A power receptacle has to stand above the flat top of a motor's frame, on a box that leaves room for its wiring, keeps out oil mist and joins receptacle and frame electrically for earthing. Four M3 screws on a 34.9 mm square pass from the receptacle's 44.5 mm flange into the frame, with a 1 mm rubber gasket at each joint to be squeezed to 0.8; the receptacle's body is 34 mm across and its solder cups reach 13 mm below the flange, while an earth terminal 6 mm high and 8 mm across stands on the frame 14 mm behind the centre. The leads come up through a window in the frame, 32 mm across and 19 mm along the shaft, with its middle 3.5 mm ahead of the centre. The flange may sit up to 44 mm above the frame, the motor's front flange is 27 mm ahead of the centre, and 2,000 boxes are needed a year.

Rubber gaskets alone would insulate the box and could be crushed. So a small land, 6.6 mm across and 0.8 mm high, surrounds each screw hole at both ends and passes through the gasket. Metal meets metal there: the squeeze stops at 0.8 mm, and the earth path is made, provided the lands and the faces they meet on frame and receptacle are kept free of paint.

The body is 25 mm high. With the lands, the receptacle's flange sits 26.6 mm above the frame and the solder cups end at 13.6 mm, over 7 mm clear of the earth terminal, so the thick leads can bend.

It is 46.5 mm square, just larger than the receptacle's flange and nearly 4 mm clear of the motor's front flange. Walls of 3 mm leave the terminal and the window inside, and 11 mm bosses in the corners carry the screws.

The shape draws straight off a core: 1 degree of draft outside, 2 inside. It is die cast in aluminium A380 and needs no machining.

The part in build123d (millimetres):

```python
"""Connector box. Lands round the screws reach through both gaskets: they limit the squeeze, and earth the box and the receptacle. z = 0 is the body's underside, 0.8 above the frame."""

import math
from build123d import *

DRAFT, CORE_DRAFT = 1, 1.5
GASKET = 0.8
CLEARANCE = {3: 3.4, 4: 4.5, 5: 5.5, 6: 6.6, 8: 9}
BOX_SIDE = 46.5
BOX_HEIGHT = 25
BOX_CORNER = 3
BOX_WALL = 3
BOX_BOSS_D = 11
BOX_LAND_D = 6.6
POWER_SHELL = dict(side=44.5, pitch=34.9, thread=38.1, bore=33.5, rear=34, height=23)  # MS3102A24-11P, 1 1/2-18 UNEF
SHELL_THREAD = 3


def square_pattern(pitch):
    return [(a * pitch / 2, b * pitch / 2) for a, b in ((1, 1), (-1, 1), (-1, -1), (1, -1))]


def lean(height, angle=DRAFT):
    return height * math.tan(math.radians(angle))


BOX_HOLES = square_pattern(POWER_SHELL["pitch"])
UP = (Align.CENTER, Align.CENTER, Align.MIN)


def from_behind(points, z):
    """Places on a face that looks along +z."""
    return [Pos(x, y, z) for x, y in points]


def from_front(points, z):
    """Places on a face that looks along -z."""
    return [Pos(x, y, z) * Rot(180, 0, 0) for x, y in points]


height, land, hole = BOX_HEIGHT + 2 * GASKET, BOX_LAND_D / 2, CLEARANCE[SHELL_THREAD] / 2
with BuildPart() as box:
    with BuildSketch():
        RectangleRounded(BOX_SIDE, BOX_SIDE, BOX_CORNER)
    extrude(amount=BOX_HEIGHT, taper=DRAFT)
    with BuildSketch() as room:
        Rectangle(BOX_SIDE - 2 * BOX_WALL, BOX_SIDE - 2 * BOX_WALL)
        with Locations(*BOX_HOLES):
            Circle(BOX_BOSS_D / 2, mode=Mode.SUBTRACT)
        fillet(room.vertices(), 1.5)
    extrude(amount=BOX_HEIGHT, taper=2, mode=Mode.SUBTRACT)
    with Locations(*from_front(BOX_HOLES, 0), *from_behind(BOX_HOLES, BOX_HEIGHT)):
        Cone(land, land - lean(GASKET, 5), GASKET, align=UP)
    with Locations(*from_behind(BOX_HOLES, -GASKET)):
        Cone(hole + lean(height, CORE_DRAFT), hole, height, align=UP, mode=Mode.SUBTRACT)

result = box.part
```
